A sprung drive wheel of a delivery robot slides up and down on a pair of upright rods; design the rod. It stands between two steel plates whose faces are 164 mm apart, and also ties them together. An M6 screw comes through each plate on the rod's axis. The upper one reaches 20 mm in, because it has to draw the plate down against springs.

Two ball bushings of 12 mm bore run on each rod, 48 mm apart between centres; at the bottom of the stroke the upper centre is 73 mm above the lower plate. Together they put a tilting moment of up to 14 N m on the rod. It works indoors, over many small strokes, and 8,000 are needed a year.

Balls would soon track a soft surface, so this has to be hardened shaft. I buy it induction-hardened and ground to 12 mm h6, and only cut it to 164 mm, face it and tap it. The core stays soft, which is what makes an M6 thread in each end possible.

The moment is held by 14,000 / 164 = 85 N at the plates. At the upper bushing, 91 mm from the top, that bends the rod with 7.8 N m, or 46 MPa on 12 mm. The bushings therefore set the diameter, not strength.

The threads are 22 mm deep, with 3 mm more of drilled hole, so the 20 mm screw tightens on the plate before it reaches the end. Both ends are the same, so the rod can't be fitted upside down. A 0.5 mm chamfer leads it into the bushings without damage to their seals.

The model, in build123d:

```python
"""Guide rod. Stands between bottom plate and deck like a post."""

from build123d import *

PLATE_T = 8
PLATE_Z = 28
PLATE_TOP = PLATE_Z + PLATE_T
DECK_Z = 200
POST_L = DECK_Z - PLATE_TOP
POST_THREAD_L = 22  # the deck's screws bite 15 before it meets the wheel springs, and draw it down
ROD_D = 12


def blind_threads(places, size, core, length):
    """Tapped holes, each drilled 3 deeper than its thread."""
    with Locations(*places):
        Hole(size / 2, length)
        Hole(core / 2, length + 3)


DOWN = (0, 0, -1)
AHEAD = (1, 0, 0)
UNDERSIDE = Plane((0, 0, 0), AHEAD, DOWN)

with BuildPart() as rod:
    Cylinder(ROD_D / 2, POST_L, align=(Align.CENTER, Align.CENTER, Align.MIN))
    chamfer(rod.edges().filter_by(GeomType.CIRCLE), 0.5)
    blind_threads([Pos(Z=POST_L), UNDERSIDE.location], 6, 5, POST_THREAD_L)

result = rod.part
```
